Design the hub that joins a plastic blade disc to its motor shaft. The disc turns at 3,000 rpm, with 0.32 N m rated and 0.5 N m peak, in wet grass. Two go in each mower, so 120,000 a year.

Measure down from the shaft's shoulder, which is 10 mm in diameter. Below it the shaft is 7.98 mm and ends at 17.3, with an M4 thread in its end for a screw and a 12 mm washer. A 2 x 2 x 8 key stands in the shaft from 1 to 9.

The disc's upper face is at 15.1 and it is 3 thick. It has a 14.1 mm centre hole and three 4.5 mm holes on radius 15. A ring on its upper face leaves 44 mm of free diameter round the hub. The disc must run true and come off for replacement.

A plastic disc would creep on a keyed shaft, so a metal hub takes the key and spreads the torque over a wide flange. At 0.5 N m the key pushes with 0.5 / 0.004 = 125 N, about 20 MPa on its side, which A380 carries easily.

The flange is 42 mm across, 1 mm inside the disc's ring, and 6 mm thick, enough for three tapped M4 holes. A 13.9 mm spigot centres the disc. It stops short of the disc's lower face, so the screws clamp the disc and not the spigot.

The hub is 17.5 mm long and reaches 0.2 mm past the shaft's end. The washer therefore presses the hub against the shoulder before it can touch the shaft.

Die-casting gives the shape with a cored bore. That bore is then drilled, reamed to 8 mm and broached for the key, because true running depends on it.

The part in FreeCAD (millimetres):

```python
"""Disc hub. Keyed to the motor's 8 mm shaft. z runs upward and the shaft's shoulder lies at z = 19, so a depth below the shoulder is 19 - z."""

import math
import FreeCAD as App
import Part
from FreeCAD import Vector

GATE_LAND = 2  # the straight edge on which the trim die shears a die casting's gate
HUB_SCREW_R = 15


def lean(degrees):
    return math.tan(math.radians(degrees))


def polar(r, degrees):
    return r * math.cos(math.radians(degrees)), r * math.sin(math.radians(degrees))


def around(r, count, first=0):
    return [polar(r, first + 360 * k / count) for k in range(count)]


def turned(*profile):
    """A half section (r, z) turned about z."""
    points = [Vector(r, 0, z) for r, z in profile]
    face = Part.Face(Part.makePolygon(points + points[:1]))
    return face.revolve(Vector(0, 0, 0), Vector(0, 0, 1), 360)


HUB_Z = 3.9
HUB_TOP = 19
KEY_W = 2
cast = False

hub = turned((0, 1.5), (6.85, 1.5), (6.95, HUB_Z), (21, HUB_Z), (21, HUB_Z + GATE_LAND), (20.7, HUB_Z + 6), (9.6, HUB_Z + 6), (8.6, HUB_Z + 7), (8.3, HUB_TOP), (0, HUB_TOP))
h = HUB_TOP - 1.5
if cast:
    hub = hub.cut(Part.makeCone(7.4 / 2, 7.4 / 2 - h * lean(2), h, Vector(0, 0, 1.5)))
else:
    bore = Part.makeCylinder(8 / 2, h, Vector(0, 0, 1.5))
    keyway = Part.makeBox(5, KEY_W, h, Vector(0, -KEY_W / 2, 1.5))
    screws = [Part.makeCylinder(4 / 2, 6, Vector(x, y, HUB_Z)) for x, y in around(HUB_SCREW_R, 3, 60)]
    hub = hub.cut([bore, keyway] + screws)

result = hub.removeSplitter()
Part.show(result)
```
